At the front of a plate stacker, an upright frame carries the lifting arm above the shuttle's path. Zero is the machine's centreline at deck level.

- Shuttle and plates pass below: the shuttle 139 mm wide and 22 mm high, the plates on it 128 mm wide and up to 33 mm high.
- Deck: M4 screws from below at x ±75.25. A bridge behind: M3 threads at x ±75.25, heights 15.5 and 27.
- Front: a 160 mm upright rail at x 0, centred at height 120, seven M3 screws at 25 mm pitch; a 4 mm stop pin at x 20, height 57; a switch's M3 screws at x 17.5 and 36.5, height 187; cable clips' M4 screws at x 38, height 143, and x 73 and -72.5, height 85.
- From behind: M4 countersunk screws to a motor shelf at x -42 and -24, height 204; M3 screws to a cover at x ±73, heights 125 and 235.
- A magazine lifts out 2 mm behind the column, so no screw head may stand proud there.
- A 2 mm lock lip enters from the rear left, beyond x -72.5, at height 53.
- Stalled, the arm pulls with 90 N, 200 mm ahead.
- 400 a year.

The rail needs a flat, stiff seat and the shuttle needs a gate, so the column is one arched plate: 8 mm 6061, 159 mm wide and 252 mm high, milled on both sides and anodised.

The stalled arm decides the thickness. It puts 90 N x 200 mm = 18 N m on two legs 8.5 mm wide. At the upper M3 holes these have 2 x 5.1 x 8²/6 = 109 mm³, so the stress is about 165 MPa against a yield of 275 MPa. At 6 mm it would be about 294 MPa. The arch's 12 mm corners ease the load into the legs.

Eight millimetres also gives the rail's M3 screws full threads. Where nothing is fixed, four pockets 5.5 mm deep lighten the plate and leave a 2.5 mm skin. A 13 mm slot, open at the left edge, lets the lock's lip through.

CAD program (build123d, mm):

```python
"""Column. Heights count from the bench here: the deck, the brief's zero, lies at z = 125. The column's front face is at y = 25, and y runs to the rear."""

import math
from typing import NamedTuple
from build123d import *

X, Y, Z = Vector(1, 0, 0), Vector(0, 1, 0), Vector(0, 0, 1)
STATIONS = (88, 206)  # y of the front and the rear magazine
DECK_Z = 119
DECK_TOP = 125
RAIL_H = 8
RAIL_PITCH = 25
BLOCK_H = 13
LONG_BLOCK = (45.4, 32.4, 20)
TIGHT = 0.02  # holes for pressed pins and bearings are this much under size
P_CLIP_D = 6
SMALL_CLIP_D = 5
P_CLIP_T = 1.2
P_CLIP_EYE = 8
P_CLIP_H = P_CLIP_D / 2 + P_CLIP_T
SHUTTLE_STROKE = 298
SHUTTLE_X = -25
SHUTTLE_BLOCK_Y = 303
CARRIER_Y = (28, 266)
BRIDGE_W = 79.5
BRIDGE_OFF = 50
ARCH_W = 71
ARCH_Z = 162
ARCH_R = 12
BRIDGES = [y + s * BRIDGE_OFF for y in STATIONS for s in (-1, 1)]
LEG_X = (BRIDGE_W + ARCH_W) / 2
POST_Y = 63
LOCK_LIP_X = 72.5
LOCK_LIP_Z = 178
COLUMN_Y, COLUMN_T, COLUMN_TOP = 25, 8, 377
ARM_STROKE = 100
ARM_RAIL = 160
ARM_RAIL_Z = 245
SCREW_X = -33
CARRIAGE_Y = (-14, COLUMN_Y - BLOCK_H)
CARRIAGE_Z = 284
SHELF_Z = 325
SHELF_TOP = 333


def rod(d, at, way, length, mode=Mode.ADD, end_d=None):
    """A cylinder or cone from one point, or from each of a list of points."""
    with Locations(*[Plane(origin=p, z_dir=way) for p in (at if isinstance(at, list) else [at])]):
        if end_d is None:
            Cylinder(d / 2, length, align=(Align.CENTER, Align.CENTER, Align.MIN), mode=mode)
        else:
            Cone(d / 2, end_d / 2, length, align=(Align.CENTER, Align.CENTER, Align.MIN), mode=mode)


def hole(d, at, way, depth, lead_in=0):
    rod(d, at, way, depth, Mode.SUBTRACT)
    if lead_in:
        rod(d + 2 * lead_in, at, way, lead_in, Mode.SUBTRACT, d)


def outline(points):
    """A closed sketch through corners (u, v) or (u, v, radius)."""
    if sum(a[0] * b[1] - a[1] * b[0] for a, b in zip(points, points[1:] + points[:1])) < 0:
        points = points[::-1]
    with BuildSketch() as shape:
        Polygon(*[p[:2] for p in points], align=None)
        for u, v, radius in (p for p in points if len(p) > 2 and p[2]):
            fillet(min(shape.vertices(), key=lambda corner: math.hypot(corner.X - u, corner.Y - v)), radius)
    return shape.sketch


def paired(points):
    """The corners of one half, followed by their mirror images."""
    return [*points, *[(-p[0], *p[1:]) for p in reversed(points)]]


def rounded(u0, u1, v0, v1, radius):
    return outline([(u0, v0, radius), (u1, v0, radius), (u1, v1, radius), (u0, v1, radius)])


def slot(u, v, length, width, angle=0):
    with BuildSketch() as shape:
        with Locations((u, v)):
            SlotOverall(length, width, rotation=angle)
    return shape.sketch


def prism(sketch, axis, start, end, mode=Mode.ADD):
    """Extrudes a sketch drawn in (y, z), (x, z) or (x, y) along the third axis."""
    plane, way = {"x": (Plane.YZ.offset(start), X), "y": (Plane.XZ.offset(-start), Y), "z": (Plane.XY.offset(start), Z)}[axis]
    extrude(plane * sketch, amount=end - start, dir=way, mode=mode)


def seat(at, z_dir, x_dir=None):
    return Location(Plane(origin=at, z_dir=z_dir, x_dir=x_dir))


class Screws(NamedTuple):
    """A pattern of screws: they enter the clamped piece at the points, and reach their thread after grip."""
    head: str
    d: float
    length: float
    way: Vector
    grip: float
    points: list
    sink: float = 0

    def moved(self, *places):
        turned = (Location((0, 0, 0), places[0].orientation) * Pos(self.way)).position
        return self._replace(way=turned, points=[(place * Pos(p)).position for place in places for p in self.points])

    def clear(self):
        d = CLEARANCE[self.d]
        hole(d, self.points, self.way, self.grip, (2.24 * self.d + 0.1 - d) / 2 * (self.head == SUNK))
        if self.sink:
            hole(COUNTERBORE[self.d], self.points, self.way, self.sink)

    def tap(self, depth=None):
        hole(self.d, [Vector(p) + self.way * self.grip for p in self.points], self.way, depth or self.length + self.sink - self.grip + 2.5)

    def places(self, *mounts):
        return [m * seat(Vector(p) + self.way * self.sink, -self.way) for m in mounts or [Pos()] for p in self.points]


CAP = "ISO4762"
BUTTON = "ISO7380"
SUNK = "ISO10642"
PAN = "ISO7045"
CLEARANCE, COUNTERBORE = {2.5: 2.9, 3: 3.4, 4: 4.5, 5: 5.5}, {3: 6.2, 4: 8, 5: 9.5}
BOTH = (-1, 1)


def rail_holes(length):
    count = (length - 10) // RAIL_PITCH + 1
    return [(k - (count - 1) / 2) * RAIL_PITCH for k in range(count)]


def rail_screws(length, screw):
    return Screws(CAP, 3, screw, -Z, RAIL_H, [(u, 0, RAIL_H) for u in rail_holes(length)], 4.5)


AT_BRIDGES = [Pos(0, y, 0) for y in BRIDGES]
ARM_RAIL_AT = seat((0, COLUMN_Y, ARM_RAIL_Z), -Y, Z)
ARM_HOME = seat((27, COLUMN_Y, 312), -Y, -X)
STOP_PINS = {"front": (SHUTTLE_X - 10, SHUTTLE_BLOCK_Y - SHUTTLE_STROKE - LONG_BLOCK[0] / 2 - 2, DECK_Z), "rear": (-50, CARRIER_Y[1] + 2, DECK_Z),
             "arm": (20, COLUMN_Y + COLUMN_T, CARRIAGE_Z - ARM_STROKE - 2)}
LOOP_TOP = Vector(49, COLUMN_Y - P_CLIP_H, 268)
LOOP_END = Vector(32, CARRIAGE_Y[0] - P_CLIP_H, 302.5)
RISER, LEFT_RISER = Vector(62, COLUMN_Y - P_CLIP_H, 210), Vector(-62, COLUMN_Y - SMALL_CLIP_D / 2 - P_CLIP_T, 210)
P_CLIPS_AT = [seat(at + Y * (d / 2 + P_CLIP_T) + way * (d / 2 + P_CLIP_EYE), -Y, way)
              for at, d, way in ((LOOP_TOP, P_CLIP_D, -X), (LOOP_END, P_CLIP_D, -X), (RISER, P_CLIP_D, X), (LEFT_RISER, SMALL_CLIP_D, -X))]
P_CLIP_SCREW = Screws(BUTTON, 4, 10, -Z, 2 * P_CLIP_T, [(0, 0, 2 * P_CLIP_T)])
SWITCH_SCREWS = Screws(BUTTON, 3, 8, -Z, 2.5, [(s * 9.5, 0, 2.5) for s in BOTH])
LEG_SCREWS = Screws(CAP, 4, 14, Z, DECK_TOP - DECK_Z, [(s * LEG_X, 0, DECK_Z) for s in BOTH])
AT_LEGS = [*AT_BRIDGES, Pos(0, POST_Y, 0), Pos(0, COLUMN_Y + COLUMN_T / 2, 0)]
LEG_FACE_Z = (140.5, 152)
COLUMN_SCREWS = Screws(CAP, 3, 16, Y, COLUMN_T, [(s * LEG_X, COLUMN_Y, z) for s in BOTH for z in LEG_FACE_Z])
ARM_RAIL_SCREWS = rail_screws(ARM_RAIL, 10).moved(ARM_RAIL_AT)
SHELF_SCREWS = Screws(SUNK, 4, 16, -Y, COLUMN_T, [(SCREW_X + s * 9, COLUMN_Y + COLUMN_T, (SHELF_Z + SHELF_TOP) / 2) for s in BOTH])
FRONT_COVER = Screws(PAN, 3, 10, -Y, COLUMN_T, [(s * 73, COLUMN_Y + COLUMN_T, z) for s in BOTH for z in (250, 360)], 3)


def arch(width, top, corner, low=DECK_TOP):
    """A plate that stands over the way of the shuttle and its plates."""
    return outline(paired([(ARCH_W, ARCH_Z, ARCH_R), (ARCH_W, low), (width, low), (width, top, corner)]))


with BuildPart() as column:
    prism(arch(BRIDGE_W, COLUMN_TOP, 3), "y", COLUMN_Y, COLUMN_Y + COLUMN_T)
    for x0, x1, z0, z1 in ((-66, -16, 176, 312), (42, 66, 176, 366), (0, 34, 336, 366), (16, 34, 192, 298)):
        prism(rounded(x0, x1, z0, z1, 6.5), "y", COLUMN_Y, COLUMN_Y + 5.5, Mode.SUBTRACT)
    prism(slot(-BRIDGE_W - 2, LOCK_LIP_Z, 2 * (BRIDGE_W - LOCK_LIP_X + 3.5), 13), "y", COLUMN_Y, COLUMN_Y + COLUMN_T, Mode.SUBTRACT)  # way for the lock's front lip
    LEG_SCREWS.moved(AT_LEGS[-1]).tap()
    for screws in (COLUMN_SCREWS, SHELF_SCREWS, FRONT_COVER):
        screws.clear()
    ARM_RAIL_SCREWS.tap(COLUMN_T)
    SWITCH_SCREWS.moved(ARM_HOME).tap(COLUMN_T)
    hole(4 - TIGHT, STOP_PINS["arm"], -Y, COLUMN_T)
    P_CLIP_SCREW.moved(P_CLIPS_AT[0], *P_CLIPS_AT[2:]).tap(COLUMN_T)

result = column.part
```
